- Swings through 25 degrees and back with a patient's thigh, up to 35 times a minute.
- Datum: the drive shaft's axis. Shaft 22 mm, with a 6 x 6 x 40 key.
- A 15 mm guide rail, 156 long, points away from the axis. Its middle is 163 mm out and its seat 15 mm below the axis. It is tapped M5 from below at 60 mm pitch.
- The rail's block is 34 mm wide and 57 long, and travels 100 mm between two 5 mm rubber pads. It carries the thigh cuff.
- A 10 mm stop pin sits 33 mm from the axis, 12.5 degrees below the rail's direction.
- Room: 61 mm along the shaft; 29 mm radius round it.
- Load: 15 kg at 249 mm. The drive can peak at 157 N m.
- 160 a year.

The rail sits below the shaft's axis, so the arm becomes a trough: an 11 mm floor under the rail and 6 mm walls beside it. The channel is 44 mm wide, 5 mm clear of the block on each side, and 167 mm long: travel, block and two pads. Its solid ends back the pads.

At the channel's inner end, 80 mm out, the peak moment is 157 x 169 / 249 = 107 N m. The section there has about 3,160 mm³, so the stress is 34 MPa. The walls could be thinner, but they also guard the rail.

The key is harder on the metal. 157 N m at 11 mm radius is 14.3 kN on 34 x 2.5 mm: 168 MPa, under the 276 MPa yield of 6061-T6. A set screw presses on the key and holds the arm along the shaft.

The hub's 26 mm radius fits the room. At this volume the arm is milled from bar, its keyway broached, and anodised.

CAD program (FreeCAD, mm):

```python
"""Thigh arm. Its axis lies below the patient's hip, so the cuff runs on a rail in its channel and keeps its place on the thigh."""

import FreeCAD as App
import Part
from FreeCAD import Vector
from math import atan2, cos, radians, sin, tan

SIDES = (1, -1)
PX = Vector(1, 0, 0)
PY = Vector(0, 1, 0)
UP = Vector(0, 0, 1)
CLEAR = {3: 3.4, 4: 4.5, 5: 5.5, 6: 6.6, 8: 9}
THIGH_Y = 1205
THIGH_W = 56
STEP_ANGLE = 25
CUFF_Y = 956
ARM_TOP, ARM_LOW, ARM_FLOOR, ARM_SINK = 8, -26, -15, 5.5
CUFF_TRAVEL = 100
CUFF_BLOCK_Y = 36
CUFF_BLOCK_L = 57
END_PAD_T = 5
CUFF_RAIL_HOLES = [(0, y) for y in (-60, 0, 60)]
CUFF_RAIL_Y, CUFF_RUN = CUFF_Y + CUFF_BLOCK_Y + CUFF_TRAVEL / 2, CUFF_TRAVEL + CUFF_BLOCK_L
STOP_PIN_R = 33
STOP_PIN_AT = (-STOP_PIN_R * cos(radians(STEP_ANGLE / 2)), -STOP_PIN_R * sin(radians(STEP_ANGLE / 2)))


def arm_outline(tip, x):
    """The side view of the arm, as a face across the x axis."""
    def at(y, z):
        return Vector(x, y, z)

    def line(a, b):
        return Part.LineSegment(a, b).toShape()

    def arc(a, b, c):
        return Part.Arc(a, b, c).toShape()

    # The slope from the hub down to the arm, and the tangent lengths of its two roundings
    slope = atan2(26 - ARM_TOP, 36 - 11)
    upper, lower = 26 * tan(slope / 2), 12 * tan(slope / 2)
    diagonal = 4 * cos(radians(45))

    tip_low, low_start = at(tip, ARM_LOW + 4), at(tip + 4, ARM_LOW)
    hub_low, hub_top = at(0, -26), at(0, 26)
    crest = at(-11 + upper, 26)
    slope_top = at(-11 - upper * cos(slope), 26 - upper * sin(slope))
    slope_low = at(-36 + lower * cos(slope), ARM_TOP + lower * sin(slope))
    top_start, tip_top = at(-36 - lower, ARM_TOP), at(tip, ARM_TOP)

    return Part.Face(Part.Wire([
        arc(tip_low, at(tip + 4 - diagonal, ARM_LOW + 4 - diagonal), low_start),
        line(low_start, hub_low),
        arc(hub_low, at(26, 0), hub_top),
        line(hub_top, crest),
        arc(crest, at(-11 + upper - 26 * sin(slope / 2), 26 * cos(slope / 2)), slope_top),
        line(slope_top, slope_low),
        arc(slope_low, at(-36 - lower + 12 * sin(slope / 2), ARM_TOP + 12 - 12 * cos(slope / 2)), top_start),
        line(top_start, tip_top),
        line(tip_top, tip_low),
    ]))


def lead_in(d, point, way):
    """The chamfer at the mouth of a bore."""
    return Part.makeCone(d / 2 + 0.5, d / 2, 0.5, point, way)


KEYWAY_TO = 13.8

tip, middle, half = CUFF_Y - 16 - THIGH_Y, CUFF_RAIL_Y - THIGH_Y, CUFF_RUN / 2 + END_PAD_T
rail = [Vector(x, y + middle, ARM_LOW) for x, y in CUFF_RAIL_HOLES]

part = arm_outline(tip, -THIGH_W / 2).extrude(PX * THIGH_W)

channel = Part.makeBox(44, 2 * half, ARM_TOP - ARM_FLOOR, Vector(-22, middle - half, ARM_FLOOR))
channel = channel.makeFillet(8, [e for e in channel.Edges if e.BoundBox.ZLength > 1])
part = part.cut(channel)

part = part.cut(Part.makeCylinder(11, 2 * THIGH_W, Vector(-THIGH_W, 0, 0), PX))
for s in SIDES:
    part = part.cut(lead_in(22, Vector(s * THIGH_W / 2, 0, 0), PX * -s))
part = part.cut(Part.makeBox(2 * THIGH_W, KEYWAY_TO, 6, Vector(-THIGH_W, 0, -3)))
part = part.cut(Part.makeCylinder(3, 30, Vector(0, 0, 0), PY))
part = part.cut(Part.makeCylinder(9.98 / 2, 2 * THIGH_W, Vector(-THIGH_W, *STOP_PIN_AT), PX))
for p in rail:
    part = part.cut(Part.makeCylinder(CLEAR[5] / 2, ARM_FLOOR - ARM_LOW, p, UP))
    part = part.cut(Part.makeCylinder(5, ARM_SINK, p, UP))

result = part
Part.show(result)
```
